- Closes a servo motor's rear; holds bearing, angle sensor and connectors.
- Datum: joint face, plus rearward; angles counter-clockwise from the right, seen from behind.
- Stator housing: register 66 H7 x 6, sealed by an O-ring 63 x 1.5; M4 x 35 screws on an 80 circle, 35° off level.
- Bearing 28 x 8 at -3 to 5, sliding; wave spring behind it, 1.5 high, 60 N. Radial load 31 N. The shaft ends at 35.5.
- Sensor 37 across, flange at 10 to 15, turned for setting; three M3 clamps at radius 22, at 30°, 150°, 270°.
- Two connectors on top at 18, 14.5 either side; M3 screws 19.8 square; leads come from the winding, through two silicone sleeves 7 across that are squeezed into the wall.
- M4 earth screw at radius 25.5, 210°.
- Cover: M3 screws on an 84 circle at 45°, O-ring 65 x 1.5.
- Room: 85 square, 60 long. IP65.
- 1,500 yearly.

Nearly everything opens forward or rearward, so I gravity cast it in A356 along the axis, with 2° of draft in the cored rooms. Spigot and bearing seat both face forward and can be turned in one setting.

The block is 76 square and 37 long, with a 5 mm bearing wall. A 22 mm stop backs the spring. Behind it a 37 mm recess lets the sensor turn, inside a boss 14 high. The sensor's flange stands 1 mm proud of the boss, so the clamps grip it. Four ribs, 9 wide, carry the clamp and earth threads.

The rear room is 62 across but flat on top. That leaves at least 10.7 mm of metal for the connector screws, whose holes are 8 deep with the drill point. Two 6.5 mm windows pass the winding's leads through the wall, and 14 mm bores take them up. The cover's O-ring groove is in this piece, so the cover can be plain.

CAD program (CadQuery, mm):

```python
"""Rear housing. Z = 0 is the joint face, and +Z points rearward. Sizes that end in _AT count from the motor's mounting face, 172 mm further forward."""

import math
import cadquery as cq

BODY = 76
BODY_CORNERS_D = 95
BOLT_CIRCLE, BOLT_ANGLE = 80, 35
BOLT_HOLE_D = 4.5
SPIGOT_D, SPIGOT_BORE, SPIGOT_L = 66, 59, 5
SPIGOT_PLAY = 0.07  # H7/f7
RING_GROOVE_W, RING_GROOVE_DEPTH, RING_GROOVE_FROM = 2.1, 1.15, 1.2
LEAD_IN = 0.5
EDGE_BREAK = 0.3
DIE_DRAFT, FLOOR_FILLET, RIB_FILLET = 2, 2, 1.5
PLATE_AT, PLATE_T = 31.5, 6
HOUSING_AT, HOUSING_L = PLATE_AT + PLATE_T, 134.5
REAR_AT, REAR_L = HOUSING_AT + HOUSING_L, 37
REAR_WALL_T, REAR_HUB_D, REAR_HUB_L = 5, 37, 4
REAR_ROOM_D, REAR_ROOM_TOP = 62, 27.6
SPRING_STOP_D = 22
RESOLVER_BOSS_D, RESOLVER_BOSS_H, REAR_RIB_W = 42, 14, 9
WINDOW_D, WINDOW_R, POWER_WINDOW, SIGNAL_WINDOW = 6.5, 25.5, 120, 60
LEAD_HOLE_D, LEAD_HOLE_DEPTH = 14, 17
REAR_BOLT_SEAT, M4_COUNTERBORE_D = 25, 7.5
EARTH_R, EARTH_ANGLE, EARTH_THREAD_L = 25.5, 210, 8
M3_THREAD_L = 6.5
COVER_CIRCLE = 84
COVER_THREAD_L = 8
COVER_RING_D = 65
REAR_BEARING, REAR_BEARING_AT = (12, 28, 8, 17.1), 169
BEARING_PLAY = 0.01
SPRING_AT = REAR_BEARING_AT + REAR_BEARING[2]
SPRING_FITTED = 1.5
RESOLVER_AT = 182
RESOLVER_D = 37
CLAMP_R, CLAMP_ANGLES = 22, (30, 150, 270)
RECEPTACLE_AT, RECEPTACLE_PITCH = 190, 29
FOOT_PITCH = 19.8
PITCH = {2: 0.4, 3: 0.5, 4: 0.7}
DRILL_POINT = 140


def polar(radius, angle):
    return radius * math.cos(math.radians(angle)), radius * math.sin(math.radians(angle))


def slope(angle):
    return math.tan(math.radians(angle))


BOLTS = [polar(BOLT_CIRCLE / 2, a) for a in (BOLT_ANGLE, 180 - BOLT_ANGLE, 180 + BOLT_ANGLE, -BOLT_ANGLE)]
COVER_SCREWS = [polar(COVER_CIRCLE / 2, a) for a in range(45, 360, 90)]
CLAMPS = [polar(CLAMP_R, a) for a in CLAMP_ANGLES]
WINDOWS = [polar(WINDOW_R, a) for a in (POWER_WINDOW, SIGNAL_WINDOW)]
EARTH = polar(EARTH_R, EARTH_ANGLE)
POWER_Y, SIGNAL_Y = -RECEPTACLE_PITCH / 2, RECEPTACLE_PITCH / 2
FOOT_SCREWS = [(i * FOOT_PITCH / 2, j * FOOT_PITCH / 2) for i, j in ((-1, -1), (1, -1), (1, 1), (-1, 1))]


def turned(points, rounds=()):
    """A solid of revolution about Z through (radius, z) points; rounds lists (index of a point, radius)."""
    section = cq.Sketch().polygon([*points, points[0]])
    for index, radius in rounds:
        corner = cq.selectors.NearestToPointSelector((*points[index], 0))
        section = section.vertices(corner).fillet(radius).reset()
    return cq.Workplane("XZ").placeSketch(section).revolve(360, (0, 0, 0), (0, 1, 0))


def drilled_depth(d, thread_length):
    return thread_length + 2 * PITCH[d]


def tapped_hole(d, length):
    """A blind metric thread from z = 0 down, in a hole that is drilled two pitches deeper."""
    core, depth = (d - PITCH[d]) / 2, drilled_depth(d, length)
    return turned([(0, 0), (d / 2, 0), (d / 2, -length), (core, -length), (core, -depth), (0, -depth - core / slope(DRILL_POINT / 2))])


def clipped_square(side, corners_d, length):
    """A square bar whose corners are turned off."""
    return cq.Workplane("XY").rect(side, side).extrude(length).intersect(cq.Workplane("XY").circle(corners_d / 2).extrude(length))


def spigot_outline(root, way):
    """(radius, z) from the root of a spigot to its end, with the O-ring's groove and the lead-in."""
    r, floor = (SPIGOT_D - SPIGOT_PLAY) / 2, SPIGOT_D / 2 - RING_GROOVE_DEPTH
    near, far = RING_GROOVE_FROM, RING_GROOVE_FROM + RING_GROOVE_W
    steps = [(r, 0), (r, near), (floor, near), (floor, far), (r, far), (r, SPIGOT_L - LEAD_IN), (r - LEAD_IN, SPIGOT_L)]
    return [(radius, root + way * along) for radius, along in steps]


def face_groove(bore):
    """The groove for an O-ring between two flat faces."""
    return turned([(bore / 2, 0), (bore / 2 + RING_GROOVE_W, 0), (bore / 2 + RING_GROOVE_W, RING_GROOVE_DEPTH), (bore / 2, RING_GROOVE_DEPTH)])


def rib(width, top, floor, angle):
    """A drafted rib that runs outward from the axis."""
    foot = width / 2 + (top - floor + 1) * slope(DIE_DRAFT)
    return (
        cq.Workplane("YZ")
        .polyline([(-foot, floor - 1), (foot, floor - 1), (width / 2, top), (-width / 2, top)])
        .close()
        .extrude(BODY / 2)
        .rotate((0, 0, 0), (0, 0, 1), angle)
    )


def rib_roots(room, top):
    """The edges along which the flanks of ribs meet the walls and floor of a cored room."""
    flanks = room.faces("%PLANE").filter(lambda f: 0 < abs(f.normalAt().z) < 0.1 and f.BoundingBox().zmax < top + 0.1)
    return flanks.edges().filter(lambda e: e.BoundingBox().zmin < top - 0.1)


def rear_room(end):
    """The cored room round the resolver's boss and its four ribs, up to z = end. It is flat under the receptacles, whose screws need the metal."""
    lean, top = slope(DIE_DRAFT), RESOLVER_BOSS_H
    height = top - REAR_WALL_T
    wall = lambda z: REAR_ROOM_D / 2 - lean * (REAR_L - z)
    roof = lambda z: REAR_ROOM_TOP - lean * (REAR_L - z)
    outline = [(0, top), (RESOLVER_BOSS_D / 2, top), (RESOLVER_BOSS_D / 2 + lean * height, REAR_WALL_T), (wall(REAR_WALL_T), REAR_WALL_T), (wall(end), end), (0, end)]
    above_roof = (
        cq.Workplane("YZ")
        .polyline([(roof(0), 0), (BODY, 0), (BODY, end + 1), (roof(end + 1), end + 1)])
        .close()
        .extrude(BODY, both=True)
    )
    room = turned(outline, [(2, FLOOR_FILLET), (3, FLOOR_FILLET)]).cut(above_roof)
    for angle in (*CLAMP_ANGLES, EARTH_ANGLE):
        room = room.cut(rib(REAR_RIB_W, top, REAR_WALL_T, angle))
    return rib_roots(room, top).fillet(RIB_FILLET)


def rear_pocket(start):
    """The cored ring between the rear housing's spigot and its bearing hub, from z = start."""
    lean = slope(DIE_DRAFT)
    outline = [(0, start), (SPIGOT_BORE / 2 - lean * (start + SPIGOT_L), start), (SPIGOT_BORE / 2 - lean * SPIGOT_L, 0), (REAR_HUB_D / 2 + lean * REAR_HUB_L, 0), (REAR_HUB_D / 2, -REAR_HUB_L), (0, -REAR_HUB_L)]
    return turned(outline, [(2, FLOOR_FILLET), (3, FLOOR_FILLET)])


def rear_bore():
    """(radius, z) through the rear hub from the front: bearing seat, the spring's stop, the resolver's recess."""
    seat, stop, recess = (REAR_BEARING[1] + BEARING_PLAY) / 2, SPRING_STOP_D / 2, RESOLVER_D / 2
    stop_at, floor = SPRING_AT + SPRING_FITTED - REAR_AT, RESOLVER_AT - REAR_AT
    return [(seat + LEAD_IN, -REAR_HUB_L), (seat, LEAD_IN - REAR_HUB_L), (seat, stop_at), (stop, stop_at), (stop, floor), (recess, floor), (recess, RESOLVER_BOSS_H - EDGE_BREAK), (recess + EDGE_BREAK, RESOLVER_BOSS_H)]


bore = rear_bore()
housing = (
    clipped_square(BODY, BODY_CORNERS_D, REAR_L)
    .union(turned([(0, 0), *spigot_outline(0, -1), (0, -SPIGOT_L)]))
    .cut(rear_pocket(-SPIGOT_L))
    .cut(rear_room(REAR_L))
    .cut(turned([(0, bore[0][1]), *bore, (0, bore[-1][1])]))
)

rear_face = cq.Workplane("XY", origin=(0, 0, REAR_L))
boss_face = cq.Workplane("XY", origin=(0, 0, RESOLVER_BOSS_H))
receptacle_face = cq.Workplane(cq.Plane(origin=(0, BODY / 2, RECEPTACLE_AT - REAR_AT), xDir=(0, 0, 1), normal=(0, 1, 0)))

housing = housing.copyWorkplane(boss_face).pushPoints(WINDOWS).hole(WINDOW_D, SPIGOT_L + RESOLVER_BOSS_H)
housing = housing.cut(face_groove(COVER_RING_D).translate((0, 0, REAR_L - RING_GROOVE_DEPTH)))
housing = housing.copyWorkplane(rear_face).pushPoints(BOLTS).cboreHole(BOLT_HOLE_D, M4_COUNTERBORE_D, REAR_L - REAR_BOLT_SEAT, REAR_L)

cover_hole, m3_hole, earth_hole = tapped_hole(3, COVER_THREAD_L).val(), tapped_hole(3, M3_THREAD_L).val(), tapped_hole(4, EARTH_THREAD_L).val()
housing = housing.copyWorkplane(rear_face).pushPoints(COVER_SCREWS).cutEach(lambda loc: cover_hole.moved(loc), True)
housing = housing.copyWorkplane(boss_face).pushPoints(CLAMPS).cutEach(lambda loc: m3_hole.moved(loc), True)
housing = housing.copyWorkplane(boss_face).pushPoints([EARTH]).cutEach(lambda loc: earth_hole.moved(loc), True)

housing = housing.copyWorkplane(receptacle_face).pushPoints([(0, POWER_Y), (0, SIGNAL_Y)]).hole(LEAD_HOLE_D, LEAD_HOLE_DEPTH)
housing = (
    housing.copyWorkplane(receptacle_face)
    .pushPoints([(x, centre + y) for centre in (POWER_Y, SIGNAL_Y) for x, y in FOOT_SCREWS])
    .cutEach(lambda loc: m3_hole.moved(loc), True)
)

result = housing
```
